Design the lengthwise member of a welded mesh cable tray, 3000 mm long overall. Ten identical ones run side by side along the floor, walls and top edges. Each crosses 31 crosswise wires of 4.5 mm, the first 5.5 mm from one end and the rest every 99.63 mm, and is joined to all of them.

At the tray's rated load a member sees up to 220 N of push or pull, plus an estimated 1.2 N·m of bending at the crossings. Electricians cut it on site with hand croppers. All ten together may weigh 3.5 kg and must conduct earth faults at under 5 milliohms a metre. Damp indoor air, twenty years of service, one million pieces a year.

Bending governs here, and the weight allowance caps the size. Round 4 mm wire in S355 sees 191 MPa from 1.2 N·m and 18 MPa from 220 N, about 210 MPa against a yield of 355. Ten of them weigh 2.96 kg, while 4.5 mm wire would come to 3.7 kg and miss the limit. Held every 99.63 mm, a 4 mm wire buckles at about 2,600 N, twelve times its push. Ten give 126 mm² of steel, roughly 1.2 milliohms a metre.

The shape is a plain straight length, so one part serves floor, wall and edge. It is straightened from coil and sheared to 3000 mm, with no chamfer or end forming. It stays bare for resistance welding and gets its zinc by hot dipping with the finished tray, which also covers the sheared ends.

CAD program (CadQuery, mm):

```python
"""Line wire. The straight lengthwise wire of floor, walls and edges."""

import cadquery as cq

LINE_WIRE = 4
LENGTH = 3000  # overall

result = cq.Workplane("XZ").circle(LINE_WIRE / 2).extrude(LENGTH / 2, both=True)
```
